Wanted: a cover for the ankle joint of a walking exoskeleton and the small sensor board above it, 100 a year for left and right legs. It sits on a 10 mm thick block, up to 70 mm wide and rounded 35 mm below the ankle axis. Two 2.9 mm screws come outward through the block, 8 mm above the axis and 24 mm each side, and stand 9 mm out of it. A calf cover slides over this one as the leg length changes. Its inside is 80 mm wide at 3.5 mm from the block's inner face, narrows by 7° a side and has its roof at 53 mm. Its lower edge travels from 50 mm below to 99 mm above the ankle axis. The cover meets knocks, floor dirt and disinfectant, but no steady load.

The sliding calf cover sets the outside: the same 7° taper, 79 mm wide at the rim, with the roof at 52.5 mm. That leaves 0.5 mm all round. The cover reaches 104 mm above the axis, so 5 mm still overlaps with the leg at its longest and no gap opens.

Below the axis it ends in a half round that follows the block. The roof edge is rounded 12.5 mm. Walls of 2 mm clear the block and stand up to knocks. Two 9 mm pillars reach from the roof to the block and take the tapping screws in 12 mm deep pilots.

The shape is symmetrical, so one part fits both legs. A hundred a year is too few for a mould. It is printed in ABS, standing on its flat open end, and painted so that it wipes clean.

CAD program (CadQuery, mm):

```python
"""Ankle cover.

The origin is on the ankle axis, at the block's inner face. Y runs up the leg; Z, which is UP here, runs outward to the roof.
"""

import cadquery as cq

FLANGE = 3
COVER_HALF = 42
COVER_EDGE = 15
COVER_TAPER = 7
WALL = 2
NEST = 2.5
CALF_TOP = 55
ANKLE_COVER_END = 104
BLOCK_T = 10
ANKLE_COVER_SCREWS = [(-24, 8), (24, 8)]
PILOT = {2.2: 1.8, 2.9: 2.4}


def drill(spots, z, d, depth):
    return cq.Workplane("XY", origin=(0, 0, z)).pushPoints(spots).circle(d / 2).extrude(depth)


def hull(rim, crown, edge, taper, inset=0):
    """The body of a cover: its outline rises from the rim with a taper to the crown."""
    half = COVER_HALF - inset
    return (
        cq.Workplane("XY", origin=(0, 0, rim))
        .moveTo(-half, 200)
        .lineTo(-half, 0)
        .threePointArc((0, -half), (half, 0))
        .lineTo(half, 200)
        .close()
        .extrude(crown - inset - rim, taper=taper)
        .faces(">Z")
        .edges("not >Y")
        .fillet(edge - inset)
    )


cover = hull(FLANGE + 0.5, CALF_TOP, COVER_EDGE, COVER_TAPER, NEST)
cover = cover.cut(hull(FLANGE + 0.5, CALF_TOP, COVER_EDGE, COVER_TAPER, NEST + WALL))
cover = cover.cut(
    cq.Workplane("XY").box(200, 200, 200, centered=(True, False, True)).translate((0, ANKLE_COVER_END, 0))
)

pillars = drill(ANKLE_COVER_SCREWS, BLOCK_T, 9, CALF_TOP).intersect(
    hull(FLANGE + 0.5, CALF_TOP, COVER_EDGE, COVER_TAPER, NEST + WALL / 2)
)
cover = cover.union(pillars).cut(drill(ANKLE_COVER_SCREWS, BLOCK_T, PILOT[2.9], 12))

result = cover
```
